Guide bed for one table of a benchtop glue robot; it also carries the belt drive. Zero: motor axis at its mounting face; x forward, z up, in mm.
- End plates at x −40 and 460: M5 at y ±52, 4 mm dowels at y ±23, all at z 10.
- NEMA 23 motor below x 0.
- Two rails 15 × 412: y ±36, middle x 224, seat z 19, M3 pitch 40.
- On z 6: idler fork, M4 at x 440, y ±5; home sensor, M3 at x 369.5 and 386.5, y −2; its 7 mm lead hole at x 354, y −4.5.
- On z 19: stop, M4 at x −7, y −32 and −40; end blocks, M4 at x −33 and 453, y ±36.
- A 2 mm deck with a 117 mm opening lies at z 30; drips stay out.
- The carriage, 7 kg loaded, passes at z 35.
- 600 a year.

Motor, rails and idler must stay in line over 500 mm, and nearly every seat runs the full length. So the bed is an extrusion in 6063-T6, cut to 500 mm, milled on the rail seats and shoulder, drilled and anodised. As pressed, even a close-tolerance profile may bow some 0.3 mm over that length, and the rails want a few hundredths. So the die leaves 0.5 mm on both seats and on the shoulder's rail side, and these faces are milled in one clamping.

A trough 34 mm wide with a 6 mm floor lets the belt run low between the rails. The rail seats are 8 mm thick, which gives the M3 screws their thread. A shoulder 3 mm wide and 2 mm high sets one rail straight; the other has none, so it can be set parallel to the first.

Ledges reach 6 mm out on both sides and carry the deck's edges. Inside them, sills rise 2 mm above the deck to hold spilt glue back, and the carriage still clears them by 1 mm.

Counting only the upright ribs, I is at least 39,000 mm⁴. Under 7 kg at mid-span the bed sags 69 × 500³ / (48 × 69,000 × 39,000) = 0.07 mm.

The model, in FreeCAD:

```python
"""Y bed. Extrusion; x runs forward from the motor's axis, z up from its mounting face."""

import FreeCAD as App
import Part
from FreeCAD import Vector

FRONT = Vector(1, 0, 0)
REAR = Vector(-1, 0, 0)
UP = Vector(0, 0, 1)
DOWN = Vector(0, 0, -1)
BOTH = (-1, 1)
DOWEL_TIGHT = 3.98
DOWEL_DEPTH = 6.5
PLATE = 10
SIDE_L = 500
SIDE_END = PLATE + SIDE_L
DECK_Z = 135
DECK_T = 2
MOTOR_HOLES = 47.14
MOTOR_PILOT = 38.1
MOTOR_THREAD = 10
TROUGH_Z, TROUGH_HALF, SHOULDER_H = 6, 17, 2
CARRIAGE_Z = 35
FORK_SCREWS = [(26, -5), (26, 5)]
SENSOR_Y = -2
SENSOR_LEAD_Y = -4.5
SENSOR_HOLE = 7
OVERTRAVEL = 4  # from each end of the working stroke, where the home sensor or the soft limit lies, to the buffer's first touch
BUFFER_L = 10
STOP_BLOCK, STOP_SCREWS = (14, 16, 23), 8
GUIDE_WIDTH, GUIDE_PITCH, GUIDE_TOP = 15, 40, 16  # mini rail 15
RAILS, RAIL_L = (-36, 36), 412
CENTRES, AT = 414, 358
ENDS = (-284 - OVERTRAVEL, 16 + OVERTRAVEL)
HOME, LEAD, HALF, STOPS = 1, 354, 60, (0,)
Y_MOTOR_X = 50
Y_SEAT_Z = 103
BED_HALF, BED_LEDGE, BED_SCREW, BED_DOWEL = 58, 64, (52, 10), (23, 10)
Y_END_T = 2
SILL_Y, SILL_H = 54, 2  # the sills' inner faces, and their height over the deck; they keep spills out
Y_BLOCK_T = 10
Y_BLOCK_SCREW = 36
Y_BLOCK_X = (PLATE + Y_END_T + Y_BLOCK_T / 2, SIDE_END - Y_END_T - Y_BLOCK_T / 2)


def grid(dx, dy, at=(0, 0)):
    return [(at[0] + a * dx / 2, at[1] + b * dy / 2) for a in BOTH for b in BOTH]


def pair(dx, dy=0, at=(0, 0)):
    return [(at[0] + s * dx / 2, at[1] + s * dy / 2) for s in BOTH]


def mirrored(half):
    return [*half, *[(-x, *rest) for x, *rest in half[::-1]]]


def drill(points, way, d, depth):
    """Cylinders to cut, from points along a way."""
    return [Part.makeCylinder(d / 2, depth, Vector(*p), way) for p in points]


def outline(x, corners):
    """A face across x through square corners (y, z) or (y, z, radius)."""
    points = [Vector(x, c[0], c[1]) for c in corners]
    bends = []
    for i, c in enumerate(corners):
        p = points[i]
        if len(c) < 3:
            bends.append((p,))
            continue
        r = c[2]
        a = p + (points[i - 1] - p).normalize() * r
        b = p + (points[(i + 1) % len(points)] - p).normalize() * r
        centre = a + b - p
        bends.append((a, centre + (p - centre).normalize() * r, b))
    edges = []
    for i, bend in enumerate(bends):
        edges.append(Part.LineSegment(bends[i - 1][-1], bend[0]).toShape())
        if len(bend) == 3:
            edges.append(Part.Arc(*bend).toShape())
    return Part.Face(Part.Wire(edges))


def rail_holes():
    """Places of a rail's screws, from its middle."""
    count = (RAIL_L - 10) // GUIDE_PITCH + 1
    return [(k - (count - 1) / 2) * GUIDE_PITCH for k in range(count)]


def rail_screws():
    rail_x = AT + sum(ENDS) / 2
    return [(rail_x + x, y) for y in RAILS for x in rail_holes()]


def stop_blocks():
    reach = HALF + BUFFER_L + STOP_BLOCK[0] / 2
    return [(AT + ENDS[k] + BOTH[k] * reach, RAILS[0]) for k in STOPS]


def stop_screws():
    return [p for middle in stop_blocks() for p in pair(0, STOP_SCREWS, middle)]


def drive_seats():
    """Holes in a bed for motor (NEMA 23 mount), rails, stop blocks, idler fork and sensor."""
    sensor_x = AT + ENDS[HOME]
    holes = drill([(0, 0, 0)], UP, MOTOR_PILOT + 0.1, CARRIAGE_Z)
    holes += drill([(x, y, 0) for x, y in grid(MOTOR_HOLES, MOTOR_HOLES)], UP, 4, MOTOR_THREAD)
    holes += drill([(x, y, seat) for x, y in rail_screws()], DOWN, 3, 9)
    holes += drill([(x, y, seat) for x, y in stop_screws()], DOWN, 4, 10)
    holes += drill([(CENTRES + x, y, 0) for x, y in FORK_SCREWS], UP, 4, TROUGH_Z)
    holes += drill([(x, y, 0) for x, y in pair(17, at=(sensor_x, SENSOR_Y))], UP, 3, TROUGH_Z)
    holes += drill([(LEAD, SENSOR_LEAD_Y, 0)], UP, SENSOR_HOLE, TROUGH_Z)
    return holes


seat, ledge = CARRIAGE_Z - GUIDE_TOP, DECK_Z - DECK_T - Y_SEAT_Z
half = [(29, 0, 1), (29, 11, 2), (46, 11, 2), (46, 3, 1), (BED_HALF, 3, 1), (BED_HALF, ledge - 4), (BED_LEDGE, ledge - 4), (BED_LEDGE, ledge), (BED_HALF, ledge),
        (BED_HALF, ledge + DECK_T + SILL_H), (SILL_Y, ledge + DECK_T + SILL_H), (SILL_Y, seat), (TROUGH_HALF, seat), (TROUGH_HALF, TROUGH_Z, 1)]
start, shoulder = PLATE - Y_MOTOR_X, RAILS[1] - GUIDE_WIDTH / 2

bed = outline(start, mirrored(half)).extrude(Vector(SIDE_L, 0, 0))
bed = bed.fuse(Part.makeBox(SIDE_L, 3, SHOULDER_H, Vector(start, shoulder - 3, seat))).removeSplitter()  # the master rail's shoulder

holes = drive_seats()
holes += drill([(x - Y_MOTOR_X, s * Y_BLOCK_SCREW, seat) for x in Y_BLOCK_X for s in BOTH], DOWN, 4, 10)
for x, way in ((start, FRONT), (start + SIDE_L, REAR)):
    holes += drill([(x, s * BED_SCREW[0], BED_SCREW[1]) for s in BOTH], way, 5, 15)
    holes += drill([(x, s * BED_DOWEL[0], BED_DOWEL[1]) for s in BOTH], way, DOWEL_TIGHT, DOWEL_DEPTH)

result = bed.cut(holes)
Part.show(result)
```
